- Turns a crank that lifts a quarter of a loaded pallet shuttle.
- Datum: inner face of a 20 mm end wall, outward positive.
- Bearings: roller bearing 30 x 62 x 16 from 0 to 16 mm; roller bearing 25 x 52 x 15 from -44 to -29 mm.
- Between them sits a gear with a 29.97 mm bore, in a greased case.
- A lip seal for a 37 mm track lies from 16.3 to 20.3 mm.
- Outside, a crank arm, 33 mm thick with a 30 mm bore, must stand at least 8 mm clear of the wall.
- The load acts 71 mm out: 4.5 kN, always vertical. The torque is 137 N m in work.
- Swings 90 degrees each way, a stroke in 2.5 s.
- 800 a year.

The load overhangs the main bearing's middle by 63 mm, so bending governs: 4.5 kN x 63 mm = 284 N m. On the 30 mm seat that is 107 MPa, moderate for 42CrMo4, which also stands the press fits.

The shaft is 104.5 mm long and steps up from the inside: 25 mm for the small bearing, then 30 mm for gear and main bearing. Between 16 and 28.5 mm a 37 mm collar does three jobs. It is the shoulder for the bearing, the track of the seal and the stop for the arm, which it holds 8.5 mm from the wall.

The arm's seat is 0.04 mm over 30 mm for a press fit. The gear's seat, at 30.01 mm, is as much over its bore. An 8 mm key backs up each fit.

The shaft is turned in two holdings. The keyseats are milled, and the seats and the seal's track are ground.

The inner corners of the steps at -29, 16 and 28.5 mm have a radius of 0.4 mm. No wheel can grind a seat into a sharp corner, and at 16 mm, where 4.5 kN x 55 mm still bends the shaft with 93 MPa, a fatigue crack could start from one. The radius holds the peak there to about three times that, 280 MPa; 42CrMo4, quenched and tempered, stands some 380 MPa in endless reversal. The chamfers of the bearings and the arm, 0.5 mm or more, clear the radius.

The model, in FreeCAD:

```python
"""Crank shaft."""

import FreeCAD as App
import Part
from FreeCAD import Vector

LEAD_IN = 0.5
SEAT = 0.01
FIRM = 0.02
TIGHT = 0.04
KEYS = {25: (8, 7, 4), 30: (8, 7, 4)}  # DIN 6885 by shaft: width, height, depth of the seat
BORE = 25
BEARING_W = 15
GEAR_W = 25
GEAR_GAP = 2
CASE_ROOM = GEAR_W + 2 * GEAR_GAP
CRANK_D = 30
CRANK_BEARING_W = 16
CRANK_COLLAR = 37
ARM_FROM = 28.5
ARM_T = 33
ARM_KEY, GEAR_KEY = (44, 25), (-14, 22)
CORNER_R = 0.4  # clears the chamfers of the bearings and the arm


def broken(profile):
    """A turned profile of (diameter, z) or (diameter, z, chamfer) as plain corners in the XZ plane."""
    points, out = [Vector(p[0] / 2, 0, p[1]) for p in profile], []
    for k, (p, given) in enumerate(zip(points, profile)):
        near = (points[k - 1], points[(k + 1) % len(points)])
        out += [p + (q - p).normalize() * given[2] for q in near] if len(given) > 2 else [p]
    return out


def turn(profile):
    """Revolves a profile about the z axis."""
    corners = broken(profile)
    face = Part.Face(Part.makePolygon(corners + corners[:1]))
    return face.revolve(Vector(0, 0, 0), Vector(0, 0, 1), 360)


def keyseat(shaft, middle, length):
    """The seat of a key on the +x side of a shaft along z."""
    width, height, depth = KEYS[shaft]
    x, r = shaft / 2 - depth, width / 2
    low, high = middle - length / 2, middle + length / 2
    a, b = Vector(x, -r, low + r), Vector(x, -r, high - r)
    c, d = Vector(x, r, high - r), Vector(x, r, low + r)
    slot = Part.Wire([
        Part.LineSegment(a, b).toShape(),
        Part.Arc(b, Vector(x, 0, high), c).toShape(),
        Part.LineSegment(c, d).toShape(),
        Part.Arc(d, Vector(x, 0, low), a).toShape(),
    ])
    return Part.Face(slot).extrude(Vector(height, 0, 0))


CASE_BEARING = -CASE_ROOM - BEARING_W
CRANK_PROFILE = [
    (0, CASE_BEARING), (BORE + FIRM, CASE_BEARING, 1), (BORE + FIRM, -CASE_ROOM), (CRANK_D + SEAT, -CASE_ROOM, LEAD_IN), (CRANK_D + SEAT, CRANK_BEARING_W), (CRANK_COLLAR, CRANK_BEARING_W, LEAD_IN), (CRANK_COLLAR, ARM_FROM),
    (CRANK_D + TIGHT, ARM_FROM), (CRANK_D + TIGHT, ARM_FROM + ARM_T - 1, 1), (0, ARM_FROM + ARM_T - 1)]
INNER_CORNERS = [(BORE + FIRM, -CASE_ROOM), (CRANK_D + SEAT, CRANK_BEARING_W), (CRANK_D + TIGHT, ARM_FROM)]  # diameter, z

shaft = turn(CRANK_PROFILE)
inner_edges = [
    e for e in shaft.Edges
    if isinstance(e.Curve, Part.Circle)
    and any(abs(e.Curve.Radius - d / 2) < 1e-4 and abs(e.Curve.Center.z - z) < 1e-4 for d, z in INNER_CORNERS)]
shaft = shaft.makeFillet(CORNER_R, inner_edges)
shaft = shaft.cut(keyseat(CRANK_D, *ARM_KEY))
shaft = shaft.cut(keyseat(CRANK_D, *GEAR_KEY))

result = shaft
Part.show(result)
```
